Two of the four rotors on a 52 g toy quadcopter turn anticlockwise seen from above, and each carries this propeller. It must give 13 g of thrust in hover at about 15,800 rpm and 22 g at 20,500 rpm, from no more than 1.19 mN·m, and users must be able to change it by hand. Measured up from the motor's top face, the plain 1 mm shaft ends at 6.5 mm, the motor's housing ends at 1 mm with a 4.8 mm hole round the shaft, and the guard's spokes reach 2.4 mm; the guard's band stands 31.5 mm or more from the axis, the next shaft is 68 mm away, and 200,000 propellers are needed a year.

Polypropylene suits a blade that will be knocked, and at this volume it is injection moulded in one piece. The propeller is 55 mm across, which leaves 4 mm to the band and 13 mm to its neighbour.

The hub is 11 mm tall and lifts the blades at least 3 mm clear of the spokes. It is at most 3.9 mm across, so its foot turns freely in the 4.8 mm hole. The bore is 0.04 mm under the shaft and grips it over 5.5 mm, with a lead-in below.

Pitch falls from 36° at the root to 13° at the tip, because the tip moves faster. Seen from above, the blade is widest, 8.1 mm, at 15 mm radius. Edges are 0.55 mm thick so that the blades fill. At 20,500 rpm a blade of about 0.13 g, centred near 15 mm, pulls with 9 N, or about 3 MPa at its root. Thrust is an estimate; it and the pull needed to change the propeller are still to be tested.

The part in build123d (millimetres):

```python
"""Propeller A."""

import math
from functools import cache
from build123d import *

DRAFT = 1
MOTOR_L = 20
MOTOR_Z = 3
SHAFT_D, SHAFT_L = 1, 6.5
MOTOR_TOP = MOTOR_Z + MOTOR_L
TIGHT = 0.04  # interference of a plain push fit, on the diameter
HUB_D, HUB_Z, HUB_H, BLADE_Z, CONING = 3.9, 23.5, 11, 30.1, 1.6
BLADE = [(1, 1.5, -1.5, 36, 1.2), (4, 2.4, -2.5, 29, 1.05), (9, 3.3, -3.9, 21, 0.95), (15, 3.7, -4.4, 16, 0.9), (21, 3.5, -4.1, 14, 0.85), (26, 3, -3.4, 13, 0.85), (27.5, 2.5, -3.1, 13, 0.85)]
CAMBER, BLADE_EDGE, TIP_R = 0.05, 0.55, 2  # blunt edges, so that the blades fill


def tan(degrees):
    return math.tan(math.radians(degrees))


def turned(profile, arc=360, start=0):
    """A profile of (radius, z) turned about z."""
    with BuildPart() as body:
        with BuildSketch(Plane.XZ.rotated((0, 0, start))):
            with BuildLine():
                Polyline(*profile, close=True)
            make_face()
        revolve(axis=Axis.Z, revolution_arc=arc)
    return body.part


def post(d, z0, z1, draft=DRAFT):
    """A round post or core pin, d across at z0, that narrows toward z1."""
    return turned([(0, z0), (d / 2, z0), (d / 2 - abs(z1 - z0) * tan(draft), z1), (0, z1)])


def camber_line(row, side, span=1):
    """Three points across the blade at one row: side 1 its back, -1 its face, 0 midway."""
    r, lead, trail, pitch, thick = row
    middle, half = (lead + trail) / 2, (lead - trail) / 2
    rise = lambda t: r * tan(CONING) + (middle + t * half) * tan(pitch) + 2 * CAMBER * half * (1 - t * t)
    return [(r, middle + t * half, rise(t) + side * (BLADE_EDGE if t else thick) / 2) for t in (span, 0, -span)]


@cache
def make_propeller_a():
    """Two blades on a tall hub, turning anticlockwise; z = 0 is the root of the blades."""
    low, bore = HUB_Z - BLADE_Z, (SHAFT_D - TIGHT) / 2
    sections = []
    for row in BLADE:
        back, face = camber_line(row, 1), camber_line(row, -1)
        with BuildLine() as section:
            ThreePointArc(*back)
            Line(back[2], face[2])
            ThreePointArc(*face[::-1])
            Line(face[0], back[0])
        sections.append(Face(section.wire()))
    with BuildPart() as blade:
        loft(sections)
        # Both corners of the tip are rounded
        radius, lead, trail = BLADE[-1][:3]
        with BuildSketch(), Locations((radius + 0.05, (lead + trail) / 2)):
            Rectangle(2 * TIP_R, 2 * (lead - trail))
            RectangleRounded(3 * TIP_R, lead - trail + 1.3, TIP_R, align=(Align.MAX, Align.CENTER), mode=Mode.SUBTRACT)
        extrude(amount=HUB_H, both=True, mode=Mode.SUBTRACT)
    with BuildPart() as prop:
        add(turned([(0, low), (HUB_D / 2 - 0.1, low), (HUB_D / 2, 0), (HUB_D / 2 - 0.06, low + HUB_H), (0, low + HUB_H)]))
        fillet(prop.edges().filter_by(GeomType.CIRCLE).sort_by(Axis.Z)[-1], 0.4)
        with PolarLocations(0, 2):
            add(blade.part)
        tip = MOTOR_TOP + SHAFT_L - BLADE_Z
        add(turned([(0, low), (bore + 0.3, low), (bore, low + 0.5), (bore, tip), (0, tip)]), mode=Mode.SUBTRACT)
        add(post(1.3, low + HUB_H, low + HUB_H - 2.5, 3), mode=Mode.SUBTRACT)
    return prop.part


result = make_propeller_a()
```
